A vibrating screen's second exciter unit swings a weight on each end of a short shaft, turned through a cardan shaft. Design that shaft; 40 a year.

Distances in mm from midway between its two roller bearings. These are NJ424, with their inner rings' ribs toward each other, and have 120 bore, 72 width and 4 mm corner chamfers; their outer rings are held 17 apart, and the shaft needs 1 mm of end float. On both sides a seal ring, 120 bore, fills 80 to 118, and a weight, 100 bore with a 28 mm keyway, fills 118 to 175. On the outer end a 130 mm plate clamps this stack with three M12 screws on a 60 circle. On the inner end a cardan hub does so: 60 bore, 18 mm keyway, 175 to 252, held by one M16 screw. The bores of weights and hub have 2 mm chamfers on the side toward the bearings. The three keyways lie in line, so that all the screen's weights hang the same way.

Each weight pulls 53 kN, centred at 157, at 985 rpm, and the pull turns with the shaft. Lifting the weights at starting takes 98 N m. Bearing life: 20,000 h.

Bending governs here, not torque. Each weight acts 157 - 44 = 113 mm beyond the middle of its bearing, so the shaft sees 53 kN x 113 mm = 6.0 kN m. At 120 mm diameter that is 35 MPa. The pull turns with the shaft, so this stress hardly reverses. I turn it from quenched and tempered 42CrMo4 and grind the seats.

A collar 16 mm wide and 150 mm across parts the inner rings. Against the 17 mm between the outer rings, it gives the 1 mm of float. The fillets beside it are 3 mm, which the bearings' 4 mm chamfers clear.

The bearing seats are 120.02 mm for a light shrink fit. Beyond them the shaft drops to 119.94 mm, so a bearing slides freely until it reaches its seat.

The lengths under the seal ring, the weight and the hub each end 2 mm inside that part's outer face. The end plate and the hub therefore press on the stack and not on the shaft. Only the inner end has a 60 mm stub, as nothing is driven from the outer one.

The model, in FreeCAD:

```python
"""Driven shaft."""

import math
import FreeCAD as App
import Part
from FreeCAD import Vector


def tan(degrees):
    return math.tan(math.radians(degrees))


BEARING_BORE = 120
BEARING_B = 72
SHAFT_FIT = 0.02
HUB_PLAY = 0.03
COLLAR = 8
COLLAR_D = 150
BEARING_END = COLLAR + BEARING_B
SEAT_ROOT_R = 3
BLOCK_FROM = 118
BLOCK_TO = 175
BLOCK_BORE = 100
CLAMP_GAP, STUB_D, STUB_TO = 2, 60, 250
LAND_TO, PLAIN_TO = BLOCK_FROM - CLAMP_GAP, BLOCK_TO - CLAMP_GAP  # each step of the shaft stops short of what is clamped on it
CENTRE_D, TAPPED_CENTRE_D = 12, 20  # mouths of the 60 degree centres
BLOCK_KEY = (28, 16, 50, 10, 6.4)
STUB_KEY = (18, 11, 63, 7, 4.4)
BLOCK_KEY_AT, STUB_KEY_AT = 144.5, 212
END_PLATE_PCD = 60
EDGE = 1
LEAD = 2
PITCH = {6: 1, 8: 1.25, 10: 1.5, 12: 1.75, 16: 2, 20: 2.5, 24: 3}
TAP_DEPTH = {8: 16, 10: 24, 12: 26, 16: 40}  # of blind threads


def circle_of(pcd, count, z=0, start=0):
    return [App.Placement(Vector(0, 0, 0), App.Rotation(Vector(0, 0, 1), start + n * 360 / count))
            * App.Placement(Vector(pcd / 2, 0, z), App.Rotation()) for n in range(count)]


def end_plate_screws(z):
    return circle_of(END_PLATE_PCD, 3, z, -90)


def drill(shape, places, d, depth):
    hole = Part.makeCylinder(d / 2, depth, Vector(0, 0, -depth))
    for place in places:
        shape = shape.cut(hole.transformed(place.toMatrix()))
    return shape


def tap_drill(d):
    """Diameter and depth of the hole for a blind thread."""
    return round(d - PITCH[d], 1), TAP_DEPTH[d] + 3 * PITCH[d]


def tap_blind(shape, places, d):
    shape = drill(shape, places, d, TAP_DEPTH[d])
    return drill(shape, places, *tap_drill(d))


def centre(shape, places, d):
    depth = d / 2 / tan(30)
    cone = Part.makeCone(0, d / 2, depth, Vector(0, 0, -depth))
    for place in places:
        shape = shape.cut(cone.transformed(place.toMatrix()))
    return shape


def corners_at(shape, radius, z):
    """Round edges of the shaft with this radius, at this height."""
    return [e for e in shape.Edges if isinstance(e.Curve, Part.Circle)
            and abs(e.Curve.Radius - radius) < 1e-4 and abs(e.Curve.Center.z - z) < 1e-4]


def keyway(d, key, at):
    """Round-ended slot along the shaft, open towards +y."""
    r, half, y = key[0] / 2, (key[2] - key[0]) / 2, d / 2 - key[3]
    a, b = Vector(r, y, at - half), Vector(r, y, at + half)
    c, e = Vector(-r, y, at + half), Vector(-r, y, at - half)
    outline = Part.Wire([
        Part.LineSegment(a, b).toShape(),
        Part.Arc(b, Vector(0, y, at + half + r), c).toShape(),
        Part.LineSegment(c, e).toShape(),
        Part.Arc(e, Vector(0, y, at - half - r), a).toShape(),
    ])
    return Part.Face(outline).extrude(Vector(0, key[1], 0))


stubs = (-1,)

seat, land, block, stub = (BEARING_BORE + SHAFT_FIT) / 2, (BEARING_BORE - 2 * HUB_PLAY) / 2, (BLOCK_BORE - HUB_PLAY) / 2, (STUB_D - HUB_PLAY) / 2
plain = [(COLLAR_D / 2, COLLAR), (seat, COLLAR), (seat, BEARING_END - EDGE), (land, BEARING_END), (land, LAND_TO), (block, LAND_TO), (block, PLAIN_TO)]
longer = [*plain, (stub, PLAIN_TO), (stub, STUB_TO)]
inner, outer = (longer if end in stubs else plain for end in (-1, 1))

section = [(0, -inner[-1][1]), *[(r, -z) for r, z in inner[::-1]], *outer, (0, outer[-1][1])]
points = [Vector(r, 0, z) for r, z in section]
profile = Part.Face(Part.makePolygon(points + points[:1]))
shaft = profile.revolve(Vector(0, 0, 0), Vector(0, 0, 1), 360)

for end in (-1, 1):
    shaft = shaft.makeChamfer(EDGE, corners_at(shaft, COLLAR_D / 2, end * COLLAR))
    shaft = shaft.makeFillet(SEAT_ROOT_R, corners_at(shaft, seat, end * COLLAR))
    for radius, root, tip in [(block, LAND_TO, PLAIN_TO), (stub, PLAIN_TO, STUB_TO)][:2 if end in stubs else 1]:
        shaft = shaft.makeFillet(SEAT_ROOT_R, corners_at(shaft, radius, end * root))
        shaft = shaft.makeChamfer(LEAD, corners_at(shaft, radius, end * tip))
    shaft = shaft.makeChamfer(LEAD, corners_at(shaft, land, end * LAND_TO))

for d, key, at, ends in ((BLOCK_BORE, BLOCK_KEY, BLOCK_KEY_AT, (-1, 1)), (STUB_D, STUB_KEY, STUB_KEY_AT, stubs)):
    for end in ends:
        shaft = shaft.cut(keyway(d, key, end * at))

tips = [App.Placement(Vector(0, 0, end * STUB_TO), App.Rotation(Vector(0, 1, 0), 90 - 90 * end)) for end in stubs]
shaft = tap_blind(shaft, tips, 16)  # also takes an eye bolt
shaft = centre(shaft, tips, TAPPED_CENTRE_D)
if 1 not in stubs:
    shaft = tap_blind(shaft, end_plate_screws(PLAIN_TO), 12)
    shaft = centre(shaft, [App.Placement(Vector(0, 0, PLAIN_TO), App.Rotation())], CENTRE_D)

result = shaft
Part.show(result)
```
